Two upright posts carry a microphone bar, and this part joins bar to post. Datum: the centre of the post's top.

- The post is a 22 mm tube, free for 24 mm below its top. A hole in its rear wall, 12 mm down, takes an M6 screw.
- The bar is 40 mm wide and 30 high, and lies level across the posts. Its underside slopes down to the rear at 45°. The middle of that face is 6.6 mm in front of the datum and 23.4 above. It has M5 threads 21 mm to each side of the post's centre plane.
- Keep clear of a 22 mm cross tube that begins 23 mm in front, with its axis 5 mm below the datum, and of a fitting 31 mm to one side.
- The bar must not slip while it is being screwed on. Knocks reach 100 N.
- It must come off the post with one screw.
- Outdoor use; 600 a year.

A sloping seat and an upright socket must agree, or the microphones point wrongly. I mill both in one block of 6061-T6, 60 mm wide, which stays inside the 31 mm limit.

The seat lies at 45°. At its lower edge an 8 mm lip stops the bar from sliding off before the screws are in. Two M5 screws come from below. Their heads sit in 12 mm pockets that leave 12 mm of metal under the bar. At 21 mm from the middle, each pocket clears the socket by about 4 mm. On the post, the cross tube lies in line with the pockets and leaves only 16 mm below the heads' seats, too little for screw or key. So both brackets are screwed to the bar first, and the bar then drops onto the posts with them.

The socket is 22.2 mm across and 24 mm deep, an easy slip over the tube. An M6 thread enters from the rear, 12 mm below the post's top, with about 13 mm of engagement. Its screw passes the tube's near wall and pushes the far wall against the socket, which takes up the play. The front face stops 3 mm short of the cross tube.

The part in CadQuery (millimetres):

```python
"""Bracket."""

import math

import cadquery as cq

CLEAR = {3: 3.4, 4: 4.5, 5: 5.5, 6: 6.6, 8: 9, 10: 11}
DECK = 16
TUBE_D = 22
POST_Y = 208
POST_L = 228
POST_SCREW = 12
ARRAY_Y, ARRAY_Z, ARRAY_TILT = 212, 278, 45
CROSSBAR_W = 40
CROSSBAR_H = 30
BRACKET_W, BRACKET_Y, BRACKET_Z, BRACKET_SCREWS = 60, (188, 232), 220, (-21, 21)


def array_point(v, w):
    """A point across the crossbar, in the frame's y and z."""
    c, s = math.cos(math.radians(ARRAY_TILT)), math.sin(math.radians(ARRAY_TILT))
    return ARRAY_Y + v * c + w * s, ARRAY_Z - v * s + w * c


BRACKET_SEAT, BRACKET_POCKET = 12, 12  # from the crossbar to the screws' heads, and the room round them
BRACKET_LIP, BRACKET_FRONT, BRACKET_SOCKET = 8, -16, TUBE_D + 0.2


def bracket_outline():
    """In the frame's y and z, about the post's top: a seat for the crossbar, with a lip behind it."""
    under, side, rear = -CROSSBAR_H / 2, CROSSBAR_W / 2, BRACKET_Y[1]
    lip, front = array_point(side, under + BRACKET_LIP), array_point(BRACKET_FRONT, under)
    points = [
        (BRACKET_Y[0], BRACKET_Z),
        (rear, BRACKET_Z),
        (rear, lip[1] - (rear - lip[0])),
        lip,
        array_point(side, under),
        front,
        (BRACKET_Y[0], front[1] - (front[0] - BRACKET_Y[0])),
    ]
    return [(y - POST_Y, z - DECK - POST_L) for y, z in points]


# the seat, in the bracket's own frame
bed_y, bed_z = array_point(0, -CROSSBAR_H / 2)
BRACKET_BED = cq.Plane(
    origin=(0, bed_y - POST_Y, bed_z - DECK - POST_L),
    xDir=(1, 0, 0),
    normal=(0, math.sin(math.radians(ARRAY_TILT)), math.cos(math.radians(ARRAY_TILT))),
)

socket = (
    cq.Workplane("XY")
    .circle(BRACKET_SOCKET / 2)
    .extrude(BRACKET_Z - DECK - POST_L)
)
heads = (
    cq.Workplane(BRACKET_BED)
    .workplane(offset=-BRACKET_SEAT)
    .pushPoints([(x, 0) for x in BRACKET_SCREWS])
)
post_screw = (
    cq.Workplane("XZ", origin=(0, BRACKET_Y[1] - POST_Y, -POST_SCREW))
    .circle(6 / 2)
    .extrude(16)
)

result = (
    cq.Workplane("YZ")
    .polyline(bracket_outline())
    .close()
    .extrude(BRACKET_W / 2, both=True)
    .cut(socket)
    .cut(heads.circle(BRACKET_POCKET / 2).extrude(-30))
    .cut(heads.circle(CLEAR[5] / 2).extrude(BRACKET_SEAT + 1))
    .cut(post_screw)
)
```
